Four equal links form two parallelograms that carry a mower's cutting deck, one on each side; 200,000 are needed a year.

- Each link joins two parallel steel pins, 6 mm in diameter and 90 mm apart. A pin serves the left and right link together and must turn with both of them.
- The deck's end swings from 13° below level to 23° above it.
- Across the machine, the link's inner face may start 27.4 mm from the middle; a coil spring begins at 35.5 mm.
- The other link of the same side runs parallel, 30 mm above or below, and comes as near as 27.6 mm when raised.
- If the deck's edge hits a stone at full wheel thrust, one link takes 280 N along its length, in pull or push.
- It sits inside a housing, from frost to summer heat.

Push decides the section, not pull. With a plain bar of 11 x 4 mm in moist PA6-GF30 (about 5,000 MPa), buckling starts near 360 N, too close to 280 N. A rib 2 mm thick along the middle, 2.5 mm above the bar, raises that to about 660 N and costs little material.

Both ends have hubs 12.5 mm across and 7 mm long, which fits between the inner limit and the spring. The holes are 5.94 mm, so the knurled 6 mm pins press in. Each pin then ties the left and right link into one frame, and turning happens where the pins pass the deck and the chassis.

The back is flat and everything rises from it, so the mould needs no slides. The link is also symmetrical end to end, so one mould serves all four places and either end may go to the deck.

CAD program (FreeCAD, mm):

```python
"""Lift link. Flat, with a hub at each end; z points outward."""

import math
import FreeCAD as App
import Part
from FreeCAD import Vector

DRAFT = 1
LINK_L = 90
LINK_W = 7
PIN_D = 6


def slab(x0, x1, width, z0, z1, draft=DRAFT):
    """A bar from x0 to x1, width across at z0, drawn to z1 and narrowing by the draft."""
    y0 = width / 2
    y1 = y0 - abs(z1 - z0) * math.tan(math.radians(draft))
    corners = [Vector(x0, -y0, z0), Vector(x0, y0, z0), Vector(x0, y1, z1), Vector(x0, -y1, z1)]
    profile = Part.Face(Part.makePolygon(corners + corners[:1]))
    return profile.extrude(Vector(x1 - x0, 0, 0))


def post(spot, root, tip, d, draft=DRAFT):
    """An upright boss or cored hole, d across at its tip."""
    r_root = d / 2 + (tip - root) * math.tan(math.radians(draft))
    return Part.makeCone(r_root, d / 2, tip - root, Vector(spot[0], spot[1], root))


def rib(x0, x1, root, tip, t=1.5, draft=0.6):
    """An upright rib from x0 to x1, t thick at its tip."""
    return slab(x0, x1, t, tip, root, draft=-draft)


# The bar and the rib end inside the hubs
link = slab(0, LINK_L, 11, 0, 4)
link = link.multiFuse([post((x, 0), 0, LINK_W, 12.5) for x in (0, LINK_L)] + [rib(5, LINK_L - 5, 3, LINK_W - 0.5, 2)])
link = link.removeSplitter()
for x in (0, LINK_L):
    link = link.cut(Part.makeCylinder(PIN_D / 2 - 0.03, LINK_W + 2, Vector(x, 0, -1)))

result = link
Part.show(result)
```
